Needed: the body of a driven mower wheel, between a steel shaft and a rubber tyre. Positions are measured outward from the wheel's inner face.

- Shaft: 12 mm with two flats 9 mm apart, from a shoulder at 18 to its end at 37.8; an M5 screw with a 15 mm washer closes on the hub.
- Tyre: 39.5 mm wide, 172 mm bore, 202 mm outside; from 37 outward a lip of 165 mm bore covers the rim's end. It must neither creep round nor walk off sideways.
- Snap-on cap on the outside: 164 mm across, with a 165.6 mm bead from 30 to 32.4.
- A bearing housing up to 36 mm across enters from the inside as far as 17.
- Torque 6 N m, 45 N of weight, side knocks.
- Wet grass, sun, frost.
- 200,000 pieces a year.

Torque passes from two flats to a rubber tyre, so both joints are shaped to lock. The hub is 20 mm long, from 18 to 38. At 6 N m the pressure peaks near 30 MPa at the edges of the flats, which is why I choose glass-filled polypropylene rather than plain.

On the 172 mm rim stand twelve keys, 8 mm wide and 2 mm high. They end short of both edges of the rim, so in closed pockets of the tyre they hold it sideways too. At 6 N m each carries about 6 N.

A 4 mm web joins hub and rim, with twelve ribs on its inner side. Near the hub the ribs are cut back for the bearing housing, which ends 1 mm short of the hub.

Six clips inside the rim catch the cap's bead. Each has a window in the web below it, through which the mould's core forms the clip's underside, so the wheel needs no slides.

The part in FreeCAD (millimetres):

```python
"""Wheel."""

import math

import FreeCAD as App
import Part
from FreeCAD import Vector

RIM_R, RIM_BORE, RIM_END, WEB_Z, HUB_Z = 86, 83, 37, (26, 30), (18, 38)
SPLINES, SPLINE, SPLINE_Z = 12, (8, 2), (4, 14)
CAP_R = 82.1
CAP_CLIPS = 6
LEAD_IN, LAND = 0.3, 0.2  # depth of the bore's lead-in, and width of the flat step at its inner end
SHAFT_D = 12
SHAFT_FLATS = 9


def tan(degrees):
    return math.tan(math.radians(degrees))


def rect(x0, x1, y0, y1, r=0):
    return [(x0, y0, r), (x1, y0, r), (x1, y1, r), (x0, y1, r)]


def pad(x, y, length, width, r=0):
    return rect(x - length / 2, x + length / 2, y - width / 2, y + width / 2, r)


def outline(corners, grow=0.0, z=0.0):
    """A polygon of corners (x, y, radius), anticlockwise, offset outward by grow."""
    points, bends, edges = [Vector(x, y, z) for x, y, _ in corners], [], []
    for k, corner in enumerate(points):
        a = (corner - points[k - 1]).normalize()
        b = (points[(k + 1) % len(points)] - corner).normalize()
        turn = math.atan2(a.cross(b).z, a.dot(b))
        point = corner + Vector(a.y + b.y, -a.x - b.x, 0) * (grow / (1 + a.dot(b)))
        radius = corners[k][2] and max(corners[k][2] + grow * math.copysign(1, turn), 0.3)
        reach = radius * math.tan(abs(turn) / 2)
        middle = point + (b - a).normalize() * (radius / math.cos(turn / 2) - radius)
        bends.append((point - a * reach, middle, point + b * reach))
    for (start, middle, end), (following, _, _) in zip(bends, bends[1:] + bends[:1]):
        if (end - start).Length > 1e-6:
            edges.append(Part.Arc(start, middle, end).toShape())
        if (following - end).Length > 1e-6:
            edges.append(Part.LineSegment(end, following).toShape())
    return Part.Wire(edges)


def prism(corners, z0, z1, draft):
    """The outline at z0, drawn to z1 and narrowing by the draft."""
    return Part.makeLoft([outline(corners, 0, z0), outline(corners, -abs(z1 - z0) * tan(draft), z1)], True, True)


def post(x, y, d, z0, z1, draft):
    """A round post or core pin of diameter d at z0, narrowing toward z1."""
    height, base, way = abs(z1 - z0), Vector(x, y, z0), Vector(0, 0, z1 - z0)
    if draft:
        return Part.makeCone(d / 2, d / 2 - height * tan(draft), height, base, way)
    return Part.makeCylinder(d / 2, height, base, way)


def turned(profile):
    """A body of revolution about z from corners (r, z), anticlockwise."""
    points = [Vector(r, 0, z) for r, z in profile]
    return Part.Face(Part.makePolygon(points + points[:1])).revolve(Vector(0, 0, 0), Vector(0, 0, 1), 360)


def around(shape, count, start=0.0):
    return [shape.rotated(Vector(0, 0, 0), Vector(0, 0, 1), start + k * 360 / count) for k in range(count)]


RIGHT = App.Placement(Vector(0, 0, 0), App.Rotation(Vector(1, 0, 0), 90)).toMatrix()  # sketches in x and z, drawn out toward -y


def double_d(d, flats, z0, z1, draft=0.0):
    """A round of diameter d with two flats, narrowing from z0 toward z1."""
    return post(0, 0, d, z0, z1, draft).common(prism(pad(0, 0, 2 * d, flats), z0, z1, draft))


def led_in(section, d, flat, z0, z1):
    """A bore of that section, with a lead-in at its mouth z0."""
    mouth = section(d + 2 * (LEAD_IN + LAND), flat + 2 * (LEAD_IN + LAND), z0, z0 + math.copysign(LEAD_IN, z1 - z0), 45)
    return section(d, flat, z0, z1).fuse(mouth).removeSplitter()


def splines():
    """Keys on the rim; in closed pockets of the tyre they carry torque and side load."""
    return around(prism(pad(RIM_R, 0, 2 * SPLINE[1], SPLINE[0], 1), *SPLINE_Z, 0.5), SPLINES, 180 / SPLINES)


def clip_windows():
    return around(prism(rect(RIM_BORE - 4, RIM_BORE + 0.7, -7, 7), -1, WEB_Z[1] + 2.5, 0.5), CAP_CLIPS)


def make_wheel():
    low, high = WEB_Z
    wheel = turned([(0, low), (RIM_BORE - 0.3, low), (RIM_BORE, 0), (RIM_R - 0.1, 0), (RIM_R, SPLINE_Z[0]), (RIM_R - 0.35, RIM_END), (RIM_BORE + 0.1, RIM_END), (RIM_BORE, high), (0, high)])
    hubs = [double_d(SHAFT_D + 7.5, SHAFT_FLATS + 7.5, low + 1, end, 1) for end in HUB_Z]
    web = prism(rect(7, RIM_BORE + 1, -1.3, 1.3), low + 1, 2, 0.6)
    web = web.cut(prism([(0, 0, 0), (60, 0, 0), (24, HUB_Z[0] + 1, 0), (0, HUB_Z[0] + 1, 0)], -3, 3, 0).transformed(RIGHT))
    clip = prism([(CAP_R + 0.2, high + 2.2, 0), (RIM_BORE + 1, high + 2.2, 0), (RIM_BORE + 1, RIM_END - 0.5, 0), (RIM_BORE + 0.3, RIM_END - 0.5, 0), (CAP_R + 0.2, high + 3.7, 0)], -4, 4, 0).transformed(RIGHT)
    for shapes in (splines(), hubs, around(web, SPLINES, 180 / SPLINES), around(clip, CAP_CLIPS)):
        wheel = wheel.multiFuse(shapes).removeSplitter()
    for window in clip_windows():
        wheel = wheel.cut(window)
    wheel = wheel.cut(led_in(double_d, SHAFT_D + 0.1, SHAFT_FLATS + 0.1, *HUB_Z))
    return wheel.removeSplitter()


result = make_wheel()
Part.show(result)
```
